- **Job:** end piece of a two-wheeled robot module. It joins two wheel servos to each other and to the next link.
- **Datum:** x = 0 at the servos' end faces, positive toward the link; y = 0 at the module's centre; z = 0 at axle height.
- **Servo ears:** they lie against the part at y = ±45 mm, with 5 mm holes at x = 7, z = ±7.5.
- **Link:** seats on a flat face at x = 31, centred at z = 8. Four M3 screws on a 24 mm square, two 4 mm pins at y = ±12.
- **Bottom plate:** lies at z = −20. Screws at x = 7, y = ±40; 4 mm pins at x = 7, y = ±34.
- **Load:** 6.7 N m lasting about the y axis, 14.7 N m briefly at stall. The plate's pins carry up to 126 N each at the lasting load.
- **Surroundings:** dry, in sunlight at times.
- **Quantity:** 35 a year.

Thirty-five a year rules out a mould, so this is a filament print in ASA, which stands sunlight. It is a hollow box with 2 mm walls, open below where the plate closes it, and it prints on its top.

Material goes where the forces enter. Posts of about 12 × 15 mm back the ears. Each ear hole gets a 5 mm spring pin, seated 3.5 mm deep, with a threaded insert beneath it: the pin takes shear and the screw only clamps.

At the link face, 6.7 N m over 24 mm pulls 140 N on each of two inserts. Ribs 9 mm wide and 8.5 mm deep hold them, and two 2 mm webs carry the moment back to the rear wall.

The plate's pins bear on 4 × 6.5 mm, so 126 N gives 4.8 MPa. All pin seats are drilled to size after printing. The lower lip slopes inside, which saves support there. The top's outer edges and the lower front edge are rounded by 8 mm, and the link-side corners by 12 mm.

CAD program (build123d, mm):

```python
"""Cover."""

from build123d import *

INSERT_D = 4
INSERT_HOLE = 7.5
TAPPING_L = 9.5
TAPPING_PILOT = 2.3
FACE_SQUARE = 24  # every link end: four M3 on a square, so that it fits a quarter turn round
FACE_HOLES = [(u * FACE_SQUARE / 2, v * FACE_SQUARE / 2) for u in (-1, 1) for v in (-1, 1)]
DOWEL_D = 4
DOWEL_L = 8
DOWEL_DEPTH = 5
FACE_DOWELS = [(s * FACE_SQUARE / 2, 0) for s in (-1, 1)]  # two locate and clock each link end
SLEEVE_D = 5
SLEEVE_DEPTH = 3.5
SERVO_H = 58
SERVO_TOP = SERVO_H / 2
EAR_Z = 15.5
EAR_REACH = 7
EAR_PITCH = 15
SERVO_GAP = 1
SERVO_Y = SERVO_TOP + SERVO_GAP / 2
COVER_L, COVER_TOP, COVER_BOTTOM, COVER_ROUND, COVER_CORNER = 31, 28, 20, 8, 12
COVER_PLAY = 0.2  # to the servos' end face
COVER_W = 2 * (SERVO_Y + EAR_Z)
COVER_WALL, EAR_POST_L, EAR_POST_W, FACE_RIB_W, FACE_RIB_L = 2, 12, 15, 9, 8.5  # hollow
SPINE_UP = 8  # the links' centre line above the axles; it leaves 15 between the links and the ground
PLATE_SCREW_Y, PLATE_DOWEL_Y = 40, 34  # sleeves and plate dowels carry the links' moment across a module: 126 N on one at 6.7 N m
COVER_EARS, COVER_DOWELS = ([(EAR_REACH, s * y) for s in (-1, 1)] for y in (EAR_PITCH / 2, PLATE_DOWEL_Y))
DECK_AT, DECK_SCREW_Y, DECK_RIB = 11.5, 26, 9  # two screws in the top, only in a variant with deck = True
SHEET_T = 1.5
PLATE_REACH = COVER_L - COVER_ROUND
PLATE_DOWEL_DEPTH = DOWEL_L - SHEET_T


def cover_body(inset):
    """Square toward the servos, round toward the link, and blended at both ends."""
    with BuildPart() as body:
        with BuildSketch(Plane.XY.offset(inset - COVER_BOTTOM)) as plan:
            with Locations((COVER_PLAY + inset, 0)):
                Rectangle(COVER_L - COVER_PLAY - 2 * inset, COVER_W - 2 * inset, align=(Align.MIN, Align.CENTER))
            fillet(plan.vertices().group_by(Axis.X)[-1], COVER_CORNER - inset)
        extrude(amount=COVER_TOP + COVER_BOTTOM - 2 * inset)
        fillet(body.faces().sort_by(Axis.Z)[-1].edges().sort_by(Axis.X)[1:], COVER_ROUND - inset)
        with BuildSketch(Plane.XZ) as chin:
            with Locations((COVER_L - inset, inset - COVER_BOTTOM)):
                Rectangle(2 * COVER_L, 4 * COVER_TOP, align=(Align.MAX, Align.MIN))
            fillet(chin.vertices().group_by(Axis.X)[-1].sort_by(Axis.Y)[0], COVER_ROUND - inset)
        extrude(amount=COVER_W, both=True, mode=Mode.INTERSECT)
    return body.part


deck = False

half, inner, back = COVER_W / 2, COVER_W / 2 - COVER_WALL, COVER_PLAY + COVER_WALL
hollow, solid = cover_body(COVER_WALL), cover_body(0)
with BuildPart() as room:
    add(hollow)
    with Locations((back, 0, -COVER_BOTTOM)):  # open below
        Box(PLATE_REACH - back - 0.5, 2 * inner, 2 * COVER_WALL, align=(Align.MIN, Align.CENTER, Align.MIN))
    with BuildSketch(Plane.XZ):  # the lower lip slopes inside, so that it prints without support
        lip, floor = COVER_L - FACE_RIB_L, COVER_WALL - COVER_BOTTOM
        Polygon((lip, floor), (COVER_L, floor), (COVER_L, floor + 1.2 * FACE_RIB_L), align=None)
    extrude(amount=half, both=True, mode=Mode.SUBTRACT)
    with BuildSketch():  # posts for the ears' inserts, ribs for the link's
        with Locations((EAR_POST_L / 2, half - EAR_POST_W / 2), (EAR_POST_L / 2, EAR_POST_W / 2 - half)):
            Rectangle(EAR_POST_L, EAR_POST_W)
        with Locations(*[(COVER_L, s * FACE_SQUARE / 2) for s in (-1, 1)]):
            Rectangle(FACE_RIB_L, FACE_RIB_W, align=(Align.MAX, Align.CENTER))
            Rectangle(COVER_L, COVER_WALL, align=(Align.MAX, Align.CENTER))
    extrude(amount=COVER_TOP, both=True, mode=Mode.SUBTRACT)
    if deck:
        with BuildSketch(Plane.XY.offset(COVER_TOP)):
            with Locations((COVER_L / 2, DECK_SCREW_Y), (COVER_L / 2, -DECK_SCREW_Y)):
                Rectangle(COVER_L, DECK_RIB)
        extrude(amount=-INSERT_HOLE - COVER_WALL, mode=Mode.SUBTRACT)
with BuildPart() as cover:
    add(solid)
    add(room.part, mode=Mode.SUBTRACT)
    for side in (-1, 1):
        with Locations(Plane((0, side * half, 0), (1, 0, 0), (0, side, 0))):
            with Locations(*COVER_EARS):  # the insert lies under the sleeve's seat
                CounterBoreHole(INSERT_D / 2, SLEEVE_D / 2, SLEEVE_DEPTH, SLEEVE_DEPTH + INSERT_HOLE)
    with Locations(Plane((COVER_L, 0, SPINE_UP), (0, 1, 0), (1, 0, 0))):
        with Locations(*FACE_HOLES):
            Hole(INSERT_D / 2, FACE_RIB_L)
        with Locations(*FACE_DOWELS):
            Hole(DOWEL_D / 2, DOWEL_DEPTH)
    with BuildSketch(Plane.XY.offset(-COVER_BOTTOM)):
        with Locations((EAR_REACH, PLATE_SCREW_Y), (EAR_REACH, -PLATE_SCREW_Y)):
            Circle(TAPPING_PILOT / 2)
    extrude(amount=TAPPING_L - SHEET_T + 1, mode=Mode.SUBTRACT)
    with Locations(Plane((0, 0, -COVER_BOTTOM), (1, 0, 0), (0, 0, -1))):
        with Locations(*COVER_DOWELS):
            Hole(DOWEL_D / 2, PLATE_DOWEL_DEPTH)
    if deck:
        with Locations((DECK_AT, DECK_SCREW_Y, COVER_TOP), (DECK_AT, -DECK_SCREW_Y, COVER_TOP)):
            Hole(INSERT_D / 2, INSERT_HOLE)

result = cover.part
```
